- Drives the waist of a welding robot: sits on the servo motor's shaft and turns a larger spur wheel.
- Datum: the motor's flange face, measured toward the shaft's tip.
- Shaft: Ø22, ends at 55 mm, 6 mm key, Ø25 shoulder at 7 mm, M6 thread in its end for a screw with a Ø30 washer.
- Wheel: 73 teeth, module 2, 20° pressure angle, axis 94 mm away, teeth from 38 to 56 mm.
- Room: a Ø54 bore round the shaft.
- Torque 4.8 N m, 14.4 N m at peak, reversing all day at up to 3,040 rpm, in grease.
- Little backlash is wanted, as it shows at the torch.
- 300 a year.

The centre distance fixes the teeth: 94 mm at module 2 makes 94 in all, less 73 leaves 21.

At peak the teeth carry 14.4/0.021 = 690 N. Over the wheel's 18 mm that is 690/(18 × 2 × 0.33) ≈ 58 MPa at the root, so wear on two shifts matters more than strength. Hence 16MnCr5, hobbed and case-hardened, with the bore ground afterwards to run true. Its teeth and the wheel's are each cut 0.1 mm thin, which gives 0.2 mm of backlash.

The pinion's teeth are 20 mm wide, 2 mm more than the wheel's. The hub behind them is Ø35, under the 37 mm root circle, so the hob runs out freely. Above the keyway 4.7 mm of metal remain under the teeth.

It is 49 mm long, from the shoulder at 7 mm to 56 mm. That is 1 mm past the shaft's end, so the washer clamps the pinion and not the shaft.

CAD program (CadQuery, mm):

```python
"""J1 (waist) pinion. z = 0 is its toothed end, 56 mm from the motor's flange face; z runs back toward the motor."""

import math
import cadquery as cq


def polar(radius, degrees):
    return radius * math.cos(math.radians(degrees)), radius * math.sin(math.radians(degrees))


LEAD = 0.5  # lead-in chamfer

J1_MOTOR_SHAFT = 22
J1_MOTOR_KEY = 6
J1_MODULE = 2
J1_PINION_TEETH = 21
J1_FACE = 18
J1_PINION_LENGTH = 49


def tip_diameter(teeth):
    return J1_MODULE * (teeth + 2)


J1_PINION = [
    (tip_diameter(J1_PINION_TEETH) / 2, 0),
    (tip_diameter(J1_PINION_TEETH) / 2, J1_FACE + 2),
    (35 / 2, J1_FACE + 2),
    (35 / 2, J1_PINION_LENGTH - LEAD),
    (35 / 2 - LEAD, J1_PINION_LENGTH),
    (J1_MOTOR_SHAFT / 2 + LEAD, J1_PINION_LENGTH),
    (J1_MOTOR_SHAFT / 2, J1_PINION_LENGTH - LEAD),
    (J1_MOTOR_SHAFT / 2, LEAD),
    (J1_MOTOR_SHAFT / 2 + LEAD, 0),
]

BACKLASH = 0.1


def flank(module, teeth, depth, steps):
    """Radius and half angle of an involute tooth, from `depth` modules under the pitch circle to the tip."""
    pitch, pressure = module * teeth / 2, math.radians(20)
    base, low = pitch * math.cos(pressure), pitch - depth * module
    points = []
    for k in range(steps + 1):
        r = max(low, base) + (pitch + module - max(low, base)) * k / steps
        slope = math.acos(min(base / r, 1))
        points.append((r, (math.pi * module / 2 - BACKLASH) / (2 * pitch) + math.tan(pressure) - pressure - math.tan(slope) + slope))
    return [(low, points[0][1])] * (low < base) + points


def tooth_gaps(teeth, low, high):
    """The gaps between spur teeth, one of the teeth on the x axis."""
    side_points = [(r, math.pi / teeth - half) for r, half in flank(J1_MODULE, teeth, 1.25, 4)]
    side_points.append((side_points[-1][0] + 1, side_points[-1][1]))
    outline = [polar(r, -math.degrees(a)) for r, a in side_points] + [polar(r, math.degrees(a)) for r, a in side_points[::-1]]
    gap = cq.Workplane("XY", origin=(0, 0, low)).polyline(outline).close().extrude(high - low).val()
    return cq.Workplane("XY").polarArray(0, 180 / teeth, 360, teeth).eachpoint(lambda loc: gap.moved(loc))


def keyway_reach(shaft, key):
    return shaft / 2 + round(0.47 * key, 1)


def keyway(shaft, key, low, high):
    return cq.Workplane("XY", origin=(0, 0, low)).box(keyway_reach(shaft, key), key, high - low, centered=(False, True, False))


pinion = (
    cq.Workplane("XZ")
    .polyline(J1_PINION)
    .close()
    .revolve(360, (0, 0, 0), (0, 1, 0))
    .cut(keyway(J1_MOTOR_SHAFT, J1_MOTOR_KEY, 0, J1_PINION_LENGTH))
    .cut(tooth_gaps(J1_PINION_TEETH, 0, J1_FACE + 2))
)

result = pinion
```
